The laminated core of an oil-filled transformer has to be earthed at one point, or it charges up in the windings' field. Design the conductor that joins its upper yoke to a steel clamp beside it. Sizes are in mm.

The datum is an M8 tapped hole in the clamp's level top flange. Away from the core, the flange ends 20 beyond the hole. Toward the core, 97 from the hole, is the upright joint between the yoke's two widest packets of sheets. The near packet's top edge lies 12.5 below the flange's face, the far one's 5 below.

The sheets are insulated, but one is bared in that joint. Your part goes in before the clamps are tightened, and they then squeeze it; it must barely part the sheets. It carries charging current only, in oil of up to 100 °C. We need 500 a year.

The current is tiny, so contact and thickness decide this part, not section. I use copper strip of 25 x 0.5, cut, folded once and tinned. At 0.5 thick the sheets can give round it.

The level arm runs from the screw to the joint, 97 away, and the leg then drops 82.5 from the flange's face. The near packet starts 12.5 down, so 70 of the leg is squeezed between the packets. That gives 70 x 25 = 1750 mm² against the bared sheet. The arm passes 12.5 above the near packet, so the strip meets the core only at the joint.

A 9 mm hole takes the M8 screw. The tail runs 14 past its centre, which carries a 16 mm washer fully and stays 6 inside the flange's edge. The fold has an inside radius of 1. Tin keeps both contact faces from tarnishing.

CAD program (build123d, mm):

```python
"""Earth strip. It runs from its screw over the yoke and down between the two widest packets, on a bared patch, where the clamps squeeze it."""

from build123d import *

SKID_H = 60
SKID_Z = 25
FLOOR_T = 5
FLOOR_Z = SKID_Z + SKID_H
TRAY_Z = FLOOR_Z + FLOOR_T
PACKETS = [(190, 60), (175, 96), (155, 126), (130, 150), (100, 172), (60, 190)]  # sheet width, stack up to that step
CORE_W = PACKETS[0][0]
WINDOW_H = 860
FOOT_T = 5
PAD_T = 5
MOUNT_GAP = 35
FOOT_TOP = TRAY_Z + MOUNT_GAP + FOOT_T
CLAMP_H = 160
HOLE_LINE = 127  # y of the holes in the clamps' flanges
LOWER_CLAMP_Z = FOOT_TOP + CLAMP_H / 2
LOWER_YOKE_Z = FOOT_TOP + PAD_T + CORE_W / 2
LIMB_L = WINDOW_H + CORE_W
CORE_Z = LOWER_YOKE_Z + LIMB_L / 2
UPPER_YOKE_Z, UPPER_CLAMP_Z = 2 * CORE_Z - LOWER_YOKE_Z, 2 * CORE_Z - LOWER_CLAMP_Z
CLAMP_TOP = UPPER_CLAMP_Z + CLAMP_H / 2
EARTH_STRIP_W, EARTH_STRIP_T, EARTH_STRIP_TAIL, EARTH_STRIP_R, EARTH_STRIP_IN = 25, 0.5, 14, 1, 70
EARTH_STRIP_REACH, EARTH_STRIP_DROP = HOLE_LINE - PACKETS[0][1] / 2, CLAMP_TOP - UPPER_YOKE_Z - PACKETS[1][0] / 2 + EARTH_STRIP_IN
CLEAR = {8: 9, 10: 11, 12: 14, 16: 18}


def outline(points, plane=Plane.XZ):
    """A closed sketch through (u, v) points; a third number rounds that corner."""
    with BuildSketch(plane) as sketch:
        with BuildLine():
            Polyline([point[:2] for point in points], close=True)
        make_face()
        for u, v, radius in (point for point in points if len(point) == 3):
            fillet(sketch.vertices().sort_by_distance((u, v, 0))[0], radius)
    return sketch.sketch


t, r, tail, reach, drop = EARTH_STRIP_T, EARTH_STRIP_R, EARTH_STRIP_TAIL, EARTH_STRIP_REACH, EARTH_STRIP_DROP
with BuildPart() as part:
    extrude(outline([(-tail, 0), (reach - t, 0, r), (reach - t, -drop), (reach, -drop), (reach, t, r + t), (-tail, t)], Plane.YZ), EARTH_STRIP_W / 2, both=True)
    Hole(CLEAR[8] / 2)

result = part.part
```
